A robot arm's cables, a bundle up to 80 mm across, rise through the middle of its slewing drive, and this part keeps them apart from the turning gears and their grease. It stands in the fixed base, in a bore of 100 mm, 26 deep, whose floor has a 90 mm opening; measure heights from that floor.

From 35 to 259 mm a hollow shaft of 104 mm bore spins around it at up to 640 rpm. A lip seal for a 100 mm shaft, turning with the robot at 85°/s through ±180°, runs on it between 276 and 284 mm and holds the grease back. A cable grommet begins at 306 mm. The cables twist and rub inside. We need 400 a year, and nobody will reach this place again without taking the drive apart.

The part is a plain tube, 292 mm long, so it passes the seal by 8 mm and stays 14 short of the grommet. Its bore is 90 mm, flush with the opening below, so the cables meet no step and have 10 mm to spare.

Outside it measures 100.06 mm. That gives 0.06 of interference in the base's bore, which holds it without screws or a flange. To the 104 mm shaft it leaves 2 mm all round.

The seal runs some 250 mm above the seat, so any lean shows there. The tube is turned from hollow bar and ground outside in one setting, seat and seal track together. Stainless 304 can't rust under the lip. It needs no hardening, as the lip slides at only 50 x 1.48 = 74 mm/s. A 1.5 mm chamfer outside each end leads the tube into its seat and the lip over its top.

Inside, the twisting cables could chafe through on sharp edges where nobody sees it. So the bore's edge is rounded to 2 mm at the top, which leaves 1.5 mm of flat end face, and to 0.5 mm at the foot.

The part in CadQuery (millimetres):

```python
"""Turret tube."""

import cadquery as cq

GRIP = 0.04
TUBE = 100
TUBE_WALL = 5
TUBE_FROM = 90
TUBE_TO = 382

TOP_ROUND, FOOT_ROUND = 2, 0.5  # on the bore's edges, where the cables twist and rub

tube = (
    cq.Workplane("XY")
    .circle(TUBE / 2 + 0.75 * GRIP)
    .circle(TUBE / 2 - TUBE_WALL)
    .extrude(TUBE_TO - TUBE_FROM)
    .faces("<Z or >Z").edges(cq.selectors.RadiusNthSelector(-1)).chamfer(1.5)
    .faces(">Z").edges(cq.selectors.RadiusNthSelector(0)).fillet(TOP_ROUND)
    .faces("<Z").edges(cq.selectors.RadiusNthSelector(0)).fillet(FOOT_ROUND)
)

result = tube
```
